A track tensioner slides in a welded box. Two upright walls exist; this part closes the box above and, as an identical piece, below. Lengths run rearward from the shorter wall's front edge.

- Walls: 6.35 mm thick, 38.7 mm apart. One is 188 mm long; the other is a plate of the track frame, which ends level with it at the rear and runs on further forward. They may be cut to suit, and nothing else holds them at that distance for welding.
- Sliding bar: 38.1 mm wide and 63.5 mm high, with 0.6 mm of play.
- A screw head, 16 mm across and 10 mm high, stands on the bar's top at 143. The bar may travel 35 mm forward and 15 mm back from there, and must stop at both ends.
- A cross tube lies on top of the box from 0 to 76.
- When the carrier rests on its tail, the bar presses up with about 10 kN at the rear end.
- Mud gets in and must get out.
- 160 pieces a year.

This is a flat strip, so it is laser-cut from 4.76 mm S355 and welded in.

Its body is 38.7 mm wide, the same as the gap between the walls. Two tabs a side, each 30 mm long and 6.35 mm deep, go through slots in the walls. They set the box's size before any weld is laid, so no fixture is needed for the bar's 0.6 mm of play.

A slot 16.4 mm wide, with end centres at 108 and 158 mm, lets the screw head travel 35 mm forward and 15 mm back, with 0.2 mm to spare at each end. Its ends are the stops. It starts at 100 mm, clear of the cross tube. In the lower strip the same slot lets mud fall out, so one drawing serves both places.

Behind the slot 22 mm of full strip remain. If they take the whole 10 kN, shear along the two edges is about 50 MPa.

The part in CadQuery (millimetres):

```python
"""Slider guide. One lies over the slider and one under it. The ends of the upper slot stop the tensioner, and the lower lets mud out.

y runs rearward, and the strip's front edge, from which the brief counts, lies at y = 362.
"""

import cadquery as cq

T5 = 4.76
T6 = 6.35
SLIDER_W = 38.1
GUIDE_PLAY, GUIDE_FROM, GUIDE_TO = 0.6, 362, 550
GUIDE_TABS = (385, 520)
TAB_L = 30
GUIDE_W = SLIDER_W + GUIDE_PLAY
TENSION = (-35, 15)
STOP_Y = 505
STOP_SLOT = 16.4

slot = (
    cq.Workplane("XY")
    .pushPoints([(0, STOP_Y + sum(TENSION) / 2)])
    .slot2D(TENSION[1] - TENSION[0] + STOP_SLOT, STOP_SLOT, 90)
    .extrude(T5, both=True)
)

guide = (
    cq.Workplane("XY")
    .pushPoints([(0, (GUIDE_FROM + GUIDE_TO) / 2)])
    .rect(GUIDE_W, GUIDE_TO - GUIDE_FROM)
    .extrude(T5 / 2, both=True)
    .pushPoints([(0, y) for y in GUIDE_TABS])
    .rect(GUIDE_W + 2 * T6, TAB_L)
    .extrude(T5 / 2, both=True)
    .cut(slot)
)

result = guide
```
